Each side of a wide push-in drawer hangs from an upright cross member standing in the 90 mm space between a table's lower and upper long rails, whose inner edges lie 272 mm either side of the centreline. Measured from that line, 8 × 36 mm dowels at 301 mm stand half in the rails and half in the member at both ends, and 4 mm screws at 284 mm come through the rails, reaching in 20 mm; the pushed-in drawer front comes to 314 mm, and a 45 mm high ball slide is fixed at mid-height by 4 × 14 mm screws at 235 and 139 mm in front and 37 mm behind. With the drawer out and leant on, the slide applies 165 N downward and a 90 Nm pitching moment; the rails must stay the same distance apart between 30 and 65% humidity, and 3,000 members are needed a year.

Solid wood standing 90 mm high could change by about 1.3 mm over that humidity range and move the rails. Birch plywood avoids that, and an 18 mm sheet leaves 5 mm of wood either side of each 8 mm dowel.

The board is sawn to 624 × 90 mm. It laps each rail by 40 mm, room for a dowel and a screw in line, and stops 2 mm short of the pushed-in front. The dowel rows are 602 mm apart, so the pitching moment reaches the rails as a couple of about 90 / 0.602 = 150 N.

Pilot holes for the slide are 2.8 mm and go right through. They are repeated as a mirror image about the middle, so the bearer fits either way round and on either side of the drawer.

The part in OpenSCAD (millimetres):

```openscad
// Bearer.

$fn = 96;

DEPTH = 710;
OVERHANG = 5;
POST = 62;
RAIL_H = 25;
OPENING_H = 90;
APRON_SETBACK = 12;
BEARER_T = 18;
LAP_INSET = 11;
LAP_PITCH = 17;
DOWEL_D = 8;
DOWEL_L = 36;
FRONT_T = 19;
SLIDE_L = 400;
CABINET_HOLES = [-128, -32, 144];
OVER_TRAVEL = 5;
PUSH_ROOM = 7;
PILOT_D = 2.8;
TIP_ROOM = 1;
CASE_SCREW = 45;
POST_Y = DEPTH / 2 - OVERHANG - POST;
APRON_OUT = POST - APRON_SETBACK;
LAP_END = APRON_OUT - FRONT_T - PUSH_ROOM;  // the bearer's end, measured outward from the posts' inner faces at POST_Y
LAP_LINE = LAP_END - LAP_INSET;
BOX_D = SLIDE_L + 2 * PUSH_ROOM;
BOX_Y = -POST_Y - APRON_OUT + FRONT_T + BOX_D / 2;
SLIDE_Y = BOX_Y + OVER_TRAVEL;  // middle of the cabinet members: a slide closes flush, so they stand back by the spare travel

BEARER = [2 * (POST_Y + LAP_END), BEARER_T, OPENING_H];
BEARER_DOWELS = [for (s = [-1, 1]) s * (POST_Y + LAP_LINE)];
BEARER_PILOTS = [for (s = [-1, 1]) s * (POST_Y + LAP_LINE - LAP_PITCH)];
BEARER_HOLES = [for (x = CABINET_HOLES, s = [-1, 1]) s * (SLIDE_Y + x)];

eps = 0.01;

// Blind holes down from the upper edge, at each x
module edge_holes(xs, d, depth) {
    for (x = xs)
        translate([x, 0, BEARER.z / 2 - depth])
            cylinder(d = d, h = depth + eps);
}

difference() {
    cube(BEARER, center = true);

    // Dowel holes, then pilots, in the lower and upper edges
    for (edge = [1, 0])
        mirror([0, 0, edge]) {
            edge_holes(BEARER_DOWELS, DOWEL_D, DOWEL_L / 2 + TIP_ROOM);
            edge_holes(BEARER_PILOTS, PILOT_D, CASE_SCREW - RAIL_H + TIP_ROOM);
        }

    // Slide screw holes, through the thickness
    for (x = BEARER_HOLES)
        translate([x, 0, 0])
            rotate([90, 0, 0])
                cylinder(d = PILOT_D, h = BEARER_T + 2 * eps, center = true);
}
```
